In a foot pump, a coil spring lifts the plunger after each stroke. One piece passes the spring's force to the plunger and also ends the stroke.

Datum: the underside of the plunger's head, on the plunger's axis.

- Plunger: 20 mm shank under a head of 26 mm.
- Spring: round the shank, 43 mm outside, 4 mm wire; it pushes up with up to about 0.35 kN.
- Pump barrel: below, round the same shank. Its top is a flat ring, 32 mm outside, with a 20 mm bore chamfered by 1 mm and two flats 27 mm apart. The stroke must end when the datum is 9 mm above it.
- Load at the stop: 3.5 kN, from a hard push on the pedal.
- Nothing wider than 45 mm passes the corners of a fixed bracket beside it.
- Oil and workshop dirt. Quantity: 3,000 a year.

Everything here is round about one axis, so the cap is turned from bar and parted off. Free-cutting steel 11SMnPb30 is strong enough: at the stop, 3.5 kN on the barrel's ring of about 366 mm² is 10 MPa. Zinc plating protects it.

Total height is 9 mm, which sets the end of the stroke. The upper 7 mm is the body, and the lower 2 mm is a spigot that lands on the barrel. The spigot is 34 mm across, 1 mm less than the spring's inside, so it also centres the spring.

The 44 mm flange covers the whole wire and stays inside the 45 mm limit. It is 3 mm thick at the rim, and a cone leads from there up to the 26 mm of the plunger's head.

The bore is 20.2 mm, to slide over the shank, with a 0.5 mm chamfer under the head.

CAD program (OpenSCAD, mm):

```openscad
// Spring cap. z = 0 is the flange's underside, where the spring bears; the brief's datum, under the plunger's head, is at z = 7.

$fn = 96;

plunger_d = 20;
plunger_head_d = 26;
spring_cap_d = 44;
spring_cap_t = 7;
spring_cap_spigot = 2;
pump_spring_d = 43;
pump_spring_wire = 4;

spigot_r = (pump_spring_d - 2 * pump_spring_wire - 1) / 2;
bore_r = (plunger_d + 0.2) / 2;

// Half section, with the bore's top edge chamfered
module half_section() {
    polygon([
        [bore_r, -spring_cap_spigot],
        [spigot_r, -spring_cap_spigot],
        [spigot_r, 0],
        [spring_cap_d / 2, 0],
        [spring_cap_d / 2, 3],
        [plunger_head_d / 2, spring_cap_t],
        [bore_r + 0.5, spring_cap_t],
        [bore_r, spring_cap_t - 0.5],
    ]);
}

module spring_cap() {
    rotate_extrude() half_section();
}

spring_cap();
```
